We need the foot of a suction pool cleaner: it stands on the liner, takes the knocks and lets in 5,000 l/h of water. Heights are from the floor, on the foot's upright axis.

- Body above: an octagonal ASA flange, 112 mm across flats, from 31.5 to 35.2 mm; its top falls to 34.6 at the left and right edges. A 65.6 mm barrel rises from it, leaning back 45°; its axis crosses ours at 35 mm.
- Finned disc round the foot: a soft hub with a 98 mm hole, 122 mm outside, from 8.2 to 12.5 mm. It must turn freely and never drop off.

Grit comes in along the floor; leaves and pencil-thick twigs come over the disc from behind. The cleaner is hauled out by its hose with up to 100 N, and the foot must stay on. Chlorine, sand, sun. 60,000 a year, fitted by hand without tools.

It must spare the liner and stretch over a rigid flange, so it is injection moulded in TPU. The lip opens to 99 mm across flats, so it reaches 6.5 mm in over the flange on each side. The groove is 2.8 mm high for a flange of 3.1 to 3.7 mm, so it grips.

The neck is 97 mm, leaving the disc 0.5 mm of play all round. A 108 mm sole holds the disc from below. Two side tabs, 0.7 mm over its hub, hold it from above; they are cored from below through gaps in the sole.

Seven slots of 24 × 5.5 mm and a rear one of 32 × 8.2 mm admit grit. Behind, the neck is open over 132° and 13 mm high for leaves, and the bumper there is only a strap. The bumper's outline is an octagon 120 mm across flats.

Two slides form neck, window and bumper. Once they are drawn, the lip can spread off the core.

The model, in build123d:

```python
"""Foot. The origin is on its upright axis, 3 mm above the floor; the rear is toward +x."""

import math
from build123d import *

class Curve(tuple):
    """Points that a smooth closed outline runs through."""


FLOOR_Z = -3
DISC_HUB_Z = (5.2, 9.5)
BUMPER_FLAT, BUMPER_Z, LIP_FLAT = 60, (26, 35), 49.5            # the flats are measured from the centre
BUMPER_EDGE = (4.5, 2)
NECK_R, NECK_WALL = 48.5, 2.5
SOLE_R, SOLE_TOP_Z, MOUTH_R = 54, DISC_HUB_Z[0] - 0.4, 44
SOLE_SLOTS, SOLE_SLOT, REAR_SLOT = 8, (24, 5.5), (32, 8.2)  # wide, high: 1,190 mm2 in all
WINDOW_ANGLE, SILL_Z, STRAP_X = 132, 13, 44                 # the neck is open behind, 108 x 13, for leaves and twigs
TAB_WIDE, TAB_Z, TAB_WALL = 15, DISC_HUB_Z[1] + 0.7, 2.3
FLANGE_FLAT, FLANGE_Z, FLANGE_SQUEEZE = 56, (28.5, 32.2), 0.9


def outline(corners, grow=0.0):
    """A closed outline through corners (x, y) or (x, y, radius), grown outward by grow."""
    points = [Vector(*c[:2]) for c in corners]
    hand = math.copysign(1, sum(a.cross(b).Z for a, b in zip(points, points[1:] + points[:1])))
    if isinstance(corners, Curve):
        curve, steps = Edge.make_spline(points, periodic=True), 3 * len(points)
        spots = [curve @ (k / steps) + (curve % (k / steps)).cross(Vector(0, 0, hand * grow)) for k in range(steps)]
        return Face(Wire([Edge.make_spline(spots, periodic=True, parameters=list(range(steps + 1)))]))
    turns = []
    for k, corner in enumerate(corners):
        come, go = (points[k] - points[k - 1]).normalized(), (points[(k + 1) % len(points)] - points[k]).normalized()
        angle = math.atan2(come.cross(go).Z, come.dot(go))
        out = (come + go).normalized().cross(Vector(0, 0, hand))
        side = math.copysign(1, angle * hand)
        radius = max(corner[2] + side * grow, 0.2) if len(corner) > 2 else 0
        tip, reach = points[k] + out * (grow / math.cos(angle / 2)), radius * abs(math.tan(angle / 2))
        turns.append((tip - come * reach, tip - out * (side * radius * (1 / math.cos(angle / 2) - 1)), tip + go * reach, radius))
    edges = []
    for (start, crown, end, radius), following in zip(turns, turns[1:] + turns[:1]):
        if radius:
            edges.append(Edge.make_three_point_arc(start, crown, end))
        edges.append(Edge.make_line(end, following[0]))
    return Face(Wire(edges))


def profile(corners):
    """A half section (radius, height) to revolve about z."""
    return Plane.XZ * outline(corners)


def level(corners, z, grow=0.0):
    """An outline seen from above, at height z."""
    return Pos(0, 0, z) * outline(corners, grow)


def side(corners, y, grow=0.0):
    """An outline seen from the side (x, z), at y."""
    return Pos(0, y, 0) * (Plane.XZ * outline(corners, grow))


def ruled(*sections):
    return Solid.make_loft([s.outer_wire() for s in sections], ruled=True)


def octagon(flat):
    """Corners of an octagon with flats toward the axes, flat from its centre."""
    return [polar(flat / math.cos(math.pi / 8), 22.5 + 45 * k) for k in range(8)]


def polar(radius, angle):
    return radius * math.cos(math.radians(angle)), radius * math.sin(math.radians(angle))


def tab_core():
    half, near, far = TAB_WIDE / 2 - TAB_WALL, NECK_R - 0.5, BUMPER_FLAT - TAB_WALL
    core = ((-half, near), (half, near), (half, far, 1), (-half, far, 1))
    return ruled(level(core, FLOOR_Z - 1, 0.2), level(core, BUMPER_Z[0] - 1, -0.3))


def foot_throat():
    """The throat, the groove for the body's flange, and the opening in the lip over it."""
    bore, high = NECK_R - NECK_WALL, BUMPER_Z[1]
    with BuildPart() as throat:
        revolve(profile(((0, SOLE_TOP_Z), (bore - 0.3, SOLE_TOP_Z), (bore, FLANGE_Z[0] + 1), (0, FLANGE_Z[0] + 1))), Axis.Z)
        extrude(level(octagon(FLANGE_FLAT), FLANGE_Z[0]), amount=FLANGE_Z[1] - FLANGE_Z[0] - FLANGE_SQUEEZE, dir=(0, 0, 1))
        add(ruled(*(level(octagon(LIP_FLAT), z, flare) for z, flare in ((FLANGE_Z[0] + 1, 0), (high - 1, 0.1), (high + 0.5, 1.6), (high + 40, 3)))))
    return throat.part


low, high = BUMPER_Z
with BuildPart() as foot:
    extrude(level(octagon(BUMPER_FLAT), low), amount=high - low, dir=(0, 0, 1))
    fillet(foot.faces().sort_by(Axis.Z)[-1].edges(), BUMPER_EDGE[0])
    fillet(foot.faces().sort_by(Axis.Z)[0].edges(), BUMPER_EDGE[1])
    revolve(profile(((0, FLOOR_Z), (SOLE_R - 0.2, FLOOR_Z, 1.2), (SOLE_R, SOLE_TOP_Z - 0.3, 0.8), (NECK_R, SOLE_TOP_Z), (NECK_R, low - 0.4),
                     (NECK_R + 6, low + 0.2), (0, low + 0.2))), Axis.Z)
    # A tab under each side keeps the disc down
    tab = ((-TAB_WIDE / 2, NECK_R - 2), (TAB_WIDE / 2, NECK_R - 2), (TAB_WIDE / 2, BUMPER_FLAT - 0.3, 1), (0, BUMPER_FLAT - 0.1),
           (-TAB_WIDE / 2, BUMPER_FLAT - 0.3, 1))
    with PolarLocations(0, 2):
        add(Solid.extrude(level(tab, TAB_Z), (0, 0, low + 3 - TAB_Z)))
    # It is cored from below, through a gap in the sole
    with PolarLocations(0, 2):
        add(tab_core(), mode=Mode.SUBTRACT)
    revolve(profile(((0, FLOOR_Z - 1), (MOUTH_R + 1, FLOOR_Z - 1), (MOUTH_R, SOLE_TOP_Z - 1.3), (MOUTH_R, SOLE_TOP_Z + 1), (0, SOLE_TOP_Z + 1))), Axis.Z, mode=Mode.SUBTRACT)
    add(foot_throat(), mode=Mode.SUBTRACT)
    # The window behind the tabs; over it the bumper is only a strap round the flange
    edge, half = polar(NECK_R, WINDOW_ANGLE / 2)
    window = ((edge, SILL_Z), (BUMPER_FLAT + 1, SILL_Z), (BUMPER_FLAT + 1, FLANGE_Z[0] + 0.5), (STRAP_X, FLANGE_Z[0] + 0.5, 1), (STRAP_X, low + 0.1, 1.2), (edge, low + 0.1))
    extrude(side(window, 0), amount=half + 15, both=True, mode=Mode.SUBTRACT)
    # Slots in the sole let water and dirt in; the one at the rear is larger
    for k in range(SOLE_SLOTS):
        wide, deep = SOLE_SLOT if k else REAR_SLOT
        slot = Plane.YZ * outline(((-wide / 2 - 0.6, FLOOR_Z - 1), (wide / 2 + 0.6, FLOOR_Z - 1), (wide / 2, FLOOR_Z + deep, 0.8), (-wide / 2, FLOOR_Z + deep, 0.8)))
        add(Rot(0, 0, k * 360 / SOLE_SLOTS) * Solid.extrude(Pos(MOUTH_R - 8, 0, 0) * slot, (SOLE_R - MOUTH_R + 10, 0, 0)), mode=Mode.SUBTRACT)

result = foot.part
```
